- Flexible toothed part of a 50:1 strain wave reducer. It is sprung oval by 0.3 a side, twice per input turn at 2,000 rpm for 8,000 hours, and carries torque to the output.
- Datum: rear mounting face, forward positive.
- Oval ball bearing inside: 33.9 outside diameter when round, from +17.2 to +23.2, corner radius 0.3; it goes in last, from the front.
- Fixed ring around it: 102 teeth from +15.5 to +23.5, tip radius 17.65, root 18.10, flanks 25°; gaps 0.55 wide at radius 17.775.
- It passes forward through a 36.6 bore that ends at +15.
- Output ring: flat at +2.5, 70 outside. On a 64 circle: eight M3 through-bolts from 22.5°, four M3 threads from 0°, two 3 mm dowels at 45° and 225°.
- Link: centres in 52 H7 at the rear.
- Torque: 5.4 Nm rated, 18 in starts, 35 rarely.
- 5,000 a year; no fine gear hob available.

The torque leaves on a 64 mm circle, so I make a hat: a toothed tube, a thin diaphragm and a 2.5 mm rim. For 50:1 it has 100 teeth, two fewer than the fixed ring.

The tube is 0.2 mm thick; at 35 Nm its shear is 35,000 / (2π × 17.05² × 0.2) = 96 MPa. Thicker walls would bend harder. The diaphragm narrows to 0.13 mm midway, which spares the knee.

It is forged 42CrMo4, tempered first so that no quench distorts the teeth. A 20 mm disc cutter, ground to the gap's shape, mills the gaps one by one while the wall is thick, and runs out over a tube 0.1 mm below the roots. At 5 seconds a gap, 5,000 parts take about 700 hours a year. The thin bore follows, then peening against fatigue.

The tube leans as a cone, so the teeth peak at +20, drop 0.15 mm toward the rear and taper in 0.05 mm to the mouth. The cutter's path sinks by that 0.05 mm over the last 3.5 mm, which a straight broach could not follow. A 0.15 mm ramp in the mouth helps the oval bearing in.

CAD program (CadQuery, mm):

```python
"""Flexspline. Rim, diaphragm and toothed tube in one."""

import cadquery as cq
from math import cos, radians, sin, tan

EDGE = 0.3  # lead-in on pilots and outside edges
BOLT_HOLE = 3.5  # for the host's M3 bolts
RIM_FACE = 2.5
FRONT_FACE = 23.5
FLANGE_D = 70
FLANGE_PCD, FLANGE_HOLES = 64, 8
REAR_SCREWS = 4
DOWELS = 2
DOWEL_D = 3
DOWEL_ANGLE = 180 / REAR_SCREWS
DOWEL_PLAY = 0.01  # in the rim; in the outer ring they are tight by their m6 oversize
FLEX_BORE = 33.9
FLEX_WALL, TOOTH_RIM = 0.2, 0.3  # of tube, knee and the diaphragm's edges, and under the teeth
DIAPHRAGM_WAIST = 0.13  # the diaphragm gives in its middle, which spares the knee
FLEX_KNEE, FLEX_ROOT_FILLET = 1, 0.5
FLEX_LEAD_IN, FLEX_LEAD_LENGTH = 0.15, 0.4  # with the wave bearing's corner it takes an oval of 0.45
RIM_BORE = 52  # rear pilot 52 H7
TEETH_START, TEETH_RAMP = 16, 1.5
KNEE_CENTRE = (FLEX_BORE / 2 + FLEX_WALL + FLEX_KNEE, RIM_FACE + FLEX_KNEE)
ROOT_CENTRE = (RIM_BORE / 2 - FLEX_ROOT_FILLET, RIM_FACE - FLEX_WALL - FLEX_ROOT_FILLET)
WAIST = ((KNEE_CENTRE[0] + ROOT_CENTRE[0]) / 2, RIM_FACE - DIAPHRAGM_WAIST)
FLEX_TEETH, SPLINE_TEETH = 100, 102
TOOTH_HEIGHT = 0.45
FLANK_ANGLE = 25
TIP_RELIEF, TIP_RELIEF_R, TIP_RELIEF_ARC = 0.15, 0.8, 20  # each flank's top curves away, so the tips enter mesh 0.01 clear
TEETH_CROWN = 20  # where the teeth stand highest
TIP_DROP = 0.15  # behind the crown the tips fall away
MOUTH_SINK = 0.05  # ahead of it the whole profile tapers in, and lies level once the cone has lifted it
FLEX_ROOT_R = FLEX_BORE / 2 + TOOTH_RIM
FLEX_PITCH_R = FLEX_ROOT_R + TOOTH_HEIGHT / 2
FLEX_TIP_R = FLEX_ROOT_R + TOOTH_HEIGHT
HALF_TOOTH = FLEX_PITCH_R * sin(radians(90 / FLEX_TEETH))  # tooth and gap are alike at half height
TOOTH_BAND = [(FLEX_TIP_R - MOUTH_SINK, FRONT_FACE), (FLEX_TIP_R, TEETH_CROWN), (FLEX_TIP_R - TIP_DROP, TEETH_START),
              (FLEX_BORE / 2 + FLEX_WALL, TEETH_START - TEETH_RAMP)]
FLANGE_ANGLE = 19
SPLINE_ANGLE = 8
LONG_AXIS_ANGLE = 45
OUTPUT_ANGLE = FLANGE_ANGLE - 180 / FLANGE_HOLES  # of the first rear screw in the assembled gear; in this program it lies at 0
FLEX_GAP_ANGLE = LONG_AXIS_ANGLE + (SPLINE_ANGLE - LONG_AXIS_ANGLE) * SPLINE_TEETH / FLEX_TEETH - OUTPUT_ANGLE + 180 / FLEX_TEETH


def tooth_gap(plane, root_r, pitch_r, half, angle):
    """One gap between teeth, on X and twice half wide at pitch_r: a full round root, straight flanks, and arcs that relieve the tips."""
    way, lean = (1 if pitch_r > root_r else -1), radians(angle)
    radius = (half - abs(pitch_r - root_r) * tan(lean)) / tan(radians(45 - angle / 2))
    rise, across = radius * (1 - sin(lean)), radius * cos(lean)
    flank_rise = TOOTH_HEIGHT - TIP_RELIEF
    flank_across = across + (flank_rise - rise) * tan(lean)

    def relief(turn, side):
        end = lean + radians(turn)
        x = flank_rise + TIP_RELIEF_R * (sin(end) - sin(lean))
        y = flank_across + TIP_RELIEF_R * (cos(lean) - cos(end))
        return (root_r + way * x, side * y)

    return (
        plane.moveTo(root_r + way * rise, -across)
        .threePointArc((root_r, 0), (root_r + way * rise, across))
        .lineTo(*relief(0, 1))
        .threePointArc(relief(TIP_RELIEF_ARC / 2, 1), relief(TIP_RELIEF_ARC, 1))
        .lineTo(*relief(TIP_RELIEF_ARC, -1))
        .threePointArc(relief(TIP_RELIEF_ARC / 2, -1), relief(0, -1))
        .close()
    )


def flex_gap():
    crown = cq.Workplane("XY", origin=(0, 0, TEETH_CROWN))
    return tooth_gap(crown, FLEX_ROOT_R, FLEX_PITCH_R, HALF_TOOTH, FLANK_ANGLE + 180 / FLEX_TEETH)


# Drawn relaxed and round, as machined; in use the oval bearing springs it by 0.3 a side
bore, tube, web = FLEX_BORE / 2, FLEX_BORE / 2 + FLEX_WALL, RIM_FACE - FLEX_WALL
(knee_r, knee_z), (root_r, root_z) = KNEE_CENTRE, ROOT_CENTRE
diagonal = cos(radians(45))
knee_out = FLEX_KNEE * diagonal
knee_in = (FLEX_KNEE + FLEX_WALL) * diagonal
root_mid = FLEX_ROOT_FILLET * diagonal

gap, taper = flex_gap(), cq.Vector(-MOUTH_SINK, 0, FRONT_FACE - TEETH_CROWN)
mouth = cq.Solid.extrudeLinear(
    cq.Face.makeFromWires(gap.val()), taper.normalized() * (taper.Length + EDGE)
)
groove = gap.extrude(-(TEETH_CROWN - TEETH_START + TEETH_RAMP)).union(cq.Workplane(obj=mouth))

hat = (
    cq.Workplane("XZ")
    .polyline([
        (RIM_BORE / 2, root_z),
        (RIM_BORE / 2, EDGE),
        (RIM_BORE / 2 + EDGE, 0),
        (FLANGE_D / 2 - EDGE, 0),
        (FLANGE_D / 2, EDGE),
        (FLANGE_D / 2, RIM_FACE - EDGE),
        (FLANGE_D / 2 - EDGE, RIM_FACE),
        (knee_r, RIM_FACE),
    ])
    .threePointArc((knee_r - knee_out, knee_z - knee_out), (tube, knee_z))
    .polyline(
        [*TOOTH_BAND[::-1], (bore + FLEX_LEAD_IN, FRONT_FACE), (bore, FRONT_FACE - FLEX_LEAD_LENGTH), (bore, knee_z)],
        includeCurrent=True,
    )
    .threePointArc((knee_r - knee_in, knee_z - knee_in), (knee_r, web))
    .threePointArc(WAIST, (root_r, web))
    .threePointArc((root_r + root_mid, root_z + root_mid), (RIM_BORE / 2, root_z))
    .close()
    .revolve(360, (0, 0, 0), (0, 1, 0))
)

for count, angle, diameter in [
    (FLANGE_HOLES, 180 / FLANGE_HOLES, BOLT_HOLE),
    (REAR_SCREWS, 0, BOLT_HOLE),
    (DOWELS, DOWEL_ANGLE, DOWEL_D + DOWEL_PLAY),
]:
    hat = hat.cut(
        cq.Workplane("XY", origin=(0, 0, -1))
        .polarArray(FLANGE_PCD / 2, angle, 360, count)
        .circle(diameter / 2)
        .extrude(RIM_FACE + 2)
    )

grooves = (
    cq.Workplane("XY")
    .polarArray(0, FLEX_GAP_ANGLE, 360, FLEX_TEETH)
    .eachpoint(lambda loc: groove.val().moved(loc), True)
)

result = hat.cut(grooves)
```
